Needed: a cover for each corner of a motion platform's base, 180 a year. It also ties the top of a gearbox against sideways load. Datum: x outward from the platform's centre, y across, z from the walls' top rims.

- The rims have M6 nuts at (222, ±163), (270, ±135) and (318, ±107).
- The middle deck reaches out to x = 200 on the rims, and to x = 178 between them.
- Side plates carry a face that falls at 55°. The cover's outer surface there starts at x = 402, z = 4. M6 nuts sit 31, 71 and 111 mm down it, at y = ±55.5.
- The gearbox, of cast iron, has a machined boss at x = 500, z = −100, with an M10 thread for a lifting eye, which is drawn up to 65 N m and stays in.
- That boss pushes sideways with 1.6 kN in regular use and 3.6 kN at the extreme.
- A warning lamp sits on top at x = 283, with M4 threads at y = ±80 and a 10.5 mm cable boss at y = −60.

The cover is also a structural tie, so it runs in one piece from the rims to the gearbox: 4 mm S235, laser-cut, with the slope folded down by 55° and a tongue folded back to level under the lifting eye.

The tongue is 56 mm wide. The eye stands about 32 mm from the start of its bend, so 3.6 kN gives 3,600 × 32 / 2,091 mm³ = 55 MPa in plain bending. The corners of the bend see far more. Reliefs there are 6 mm wide with nearly round ends; even so, I expect their roots to yield slightly at the extreme load, and this needs a test. At 1.6 kN they then still see 235 × 1.6 / 3.6 = 104 MPa or more, to and fro, and a laser-cut edge may crack from that in long use. So the test must also run through some millions of swings at ±1.6 kN.

The tongue must not slip or turn under the eye, so both its faces stay free of powder there, and bare steel is clamped on the boss's bare cast iron.

Twelve 6.6 mm holes take the screws to rims and side plates. On the rims the top stops at x = 205, which leaves a 5 mm joint to the deck. Between them it steps back to x = 253, which leaves an opening of 75 mm. The lamp's lead passes an 11 mm hole. One window in the top and two in the slope save weight.

The part in FreeCAD (millimetres):

```python
"""Corner cover. The deck's corner, its slope down to the gearbox, and the tongue under the lifting eye."""

import math
import FreeCAD as App
import Part
from FreeCAD import Vector

COS30 = math.cos(math.radians(30))
SHEET = 4
CLEAR = {3: 3.4, 4: 4.5, 5: 5.5, 6: 6.6, 8: 9, 10: 11}
PANEL_HALF = 260
PANEL_HIGH = 418
RIM_SCREW_D = 252
DECK_SCREWS = [55.5 * k for k in range(-4, 5)]
LEAD_BOSS = 10.5  # the moulded relief of the lamp's lead lines a hole that passes its plug
DECK_D, DECK_TOP = 272, PANEL_HIGH + SHEET
COVER_STEPS = ((253, 110), (205, 135))
COVER_WINDOW = [(337, -64), (337, 64), (371, 45), (371, -45)]
KNEE_R, SLOPE, SLOPE_HALF, SLOPE_LENGTH = 402, 55, 68, 124
SLOPE_WINDOWS, SLOPE_WINDOW = (37, 87), (76, 35)
SLOPE_SCREWS, SLOPE_SCREW_Y = (31, 71, 111), 55.5
EYE_R, TONGUE_Z, TONGUE_HALF = 500, 318, 28  # the tongue holds the gearbox upright against side load
TONGUE_RELIEF, TONGUE_RELIEF_DEPTH, TONGUE_RELIEF_R = 6, 3, 2.9  # the depth counts from the start of the bend
EYE_THREAD = 10
LAMP_R = 283
LAMP_SCREW_Y = 80
LAMP_LEAD_Y = -60


def across(x, y):
    """Turns a point given from the centre out to a wall and along it into the cover's x and y, and back."""
    return x / 2 + y * COS30, x * COS30 - y / 2


def on_edge(r, d):
    """The point at x = r on the line that runs along a wall, d from the centre."""
    return r, (d - r / 2) / COS30


def both_y(half):
    return list(half) + [(x, -y, *r) for x, y, *r in reversed(half)]


def both_x(half):
    return list(half) + [(-x, y, *r) for x, y, *r in reversed(half)]


def setback(radius, angle):
    return radius * math.tan(math.radians(angle / 2))


def outline(corners, radius=0):
    """A sheet through corners (x, y) or (x, y, radius)."""
    points = [Vector(c[0], c[1], 0) for c in corners]
    turns = []
    for i, (x, y, *own) in enumerate(corners):
        p = points[i]
        r = own[0] if own else radius
        if r:
            u = (points[i - 1] - p).normalize()
            v = (points[(i + 1) % len(points)] - p).normalize()
            half_angle = u.getAngle(v) / 2
            reach = r / math.tan(half_angle)
            middle = p + (u + v).normalize() * (r / math.sin(half_angle) - r)
            turns.append((p + u * reach, middle, p + v * reach))
        else:
            turns.append((p, None, p))
    edges = []
    for i, (start, middle, end) in enumerate(turns):
        if middle is not None:
            edges.append(Part.Arc(start, middle, end).toShape())
        edges.append(Part.LineSegment(end, turns[(i + 1) % len(turns)][0]).toShape())
    return Part.Face(Part.Wire(edges)).extrude(Vector(0, 0, SHEET))


def drill(sheet, places, d):
    """Round holes through a sheet that lies on XY."""
    for x, y in places:
        sheet = sheet.cut(Part.makeCylinder(d / 2, SHEET + 2, Vector(x, y, -1)))
    return sheet


def fold(sheet, origin, outward, span, t, angle):
    """Makes a bend at a sheet's edge and gives it with the flange's placement, with y leading away from the bend; a positive angle folds toward +z."""
    edge = sheet * App.Placement(Vector(*origin, 0), App.Rotation(Vector(0, 0, 1), outward - 90))
    centre = Vector(0, 0, 2 * t if angle > 0 else -t)
    pivot = App.Placement(centre, App.Rotation())
    section = Part.Face(Part.makePolygon([
        Vector(span[0], 0, 0), Vector(span[1], 0, 0), Vector(span[1], 0, t), Vector(span[0], 0, t), Vector(span[0], 0, 0)]))
    bend = section.revolve(centre, Vector(math.copysign(1, angle), 0, 0), abs(angle))
    turn = App.Placement(Vector(0, 0, 0), App.Rotation(Vector(1, 0, 0), angle))
    return bend.transformed(edge.toMatrix()), edge * pivot * turn * pivot.inverse()


def lip(x0, x1, length, radius=3):
    return outline([(x0, 0), (x1, 0), (x1, length, radius), (x0, length, radius)])


outer, inner = setback(2 * SHEET, SLOPE), setback(SHEET, SLOPE)
knee, length = KNEE_R - outer, SLOPE_LENGTH - outer
root = (DECK_TOP - TONGUE_Z - SHEET) / math.sin(math.radians(SLOPE))
eye = EYE_R - KNEE_R - root * math.cos(math.radians(SLOPE)) - inner
root -= outer + inner
wide, deep, r = TONGUE_RELIEF, TONGUE_RELIEF_DEPTH, TONGUE_RELIEF_R
half = [(*COVER_STEPS[0], 14), (*COVER_STEPS[1], 4), (*on_edge(COVER_STEPS[1][0], DECK_D), 4), (*across(DECK_D, PANEL_HALF - 2), 10), (knee - 14, SLOPE_HALF, 8), (knee, SLOPE_HALF)]

# COVER_STEPS[1] sets where the outline starts along the wall
deck = outline(both_y(half))
deck = deck.cut(outline(COVER_WINDOW, 4))
deck = drill(deck, both_y([across(RIM_SCREW_D, y) for y in DECK_SCREWS[6:]]), CLEAR[6])
deck = drill(deck, both_y([(LAMP_R, LAMP_SCREW_Y)]), CLEAR[4])
deck = drill(deck, [(LAMP_R, LAMP_LEAD_Y)], LEAD_BOSS + 0.5)

knee_bend, slope = fold(App.Placement(), (knee, 0), 0, (-SLOPE_HALF, SLOPE_HALF), SHEET, -SLOPE)
flange = outline(both_x([(SLOPE_HALF, 0), (SLOPE_HALF, length, 3), (TONGUE_HALF + wide, length), (TONGUE_HALF + wide, root - deep, r), (TONGUE_HALF, root - deep, r), (TONGUE_HALF, root)]))
w, h = SLOPE_WINDOW
for s in SLOPE_WINDOWS:
    y = s - outer
    flange = flange.cut(outline([(-w / 2, y - h / 2), (w / 2, y - h / 2), (w / 2, y + h / 2), (-w / 2, y + h / 2)], 5))
flange = drill(flange, both_x([(SLOPE_SCREW_Y, s - outer) for s in SLOPE_SCREWS]), CLEAR[6])
flange = flange.transformed(slope.toMatrix())

root_bend, level = fold(slope, (0, root), 90, (-TONGUE_HALF, TONGUE_HALF), SHEET, SLOPE)
tongue = lip(-TONGUE_HALF, TONGUE_HALF, eye + 15, 20)
tongue = drill(tongue, [(0, eye)], CLEAR[EYE_THREAD])
tongue = tongue.transformed(level.toMatrix())

result = deck.fuse(knee_bend).fuse(flange).fuse(root_bend).fuse(tongue).removeSplitter()
Part.show(result)
```
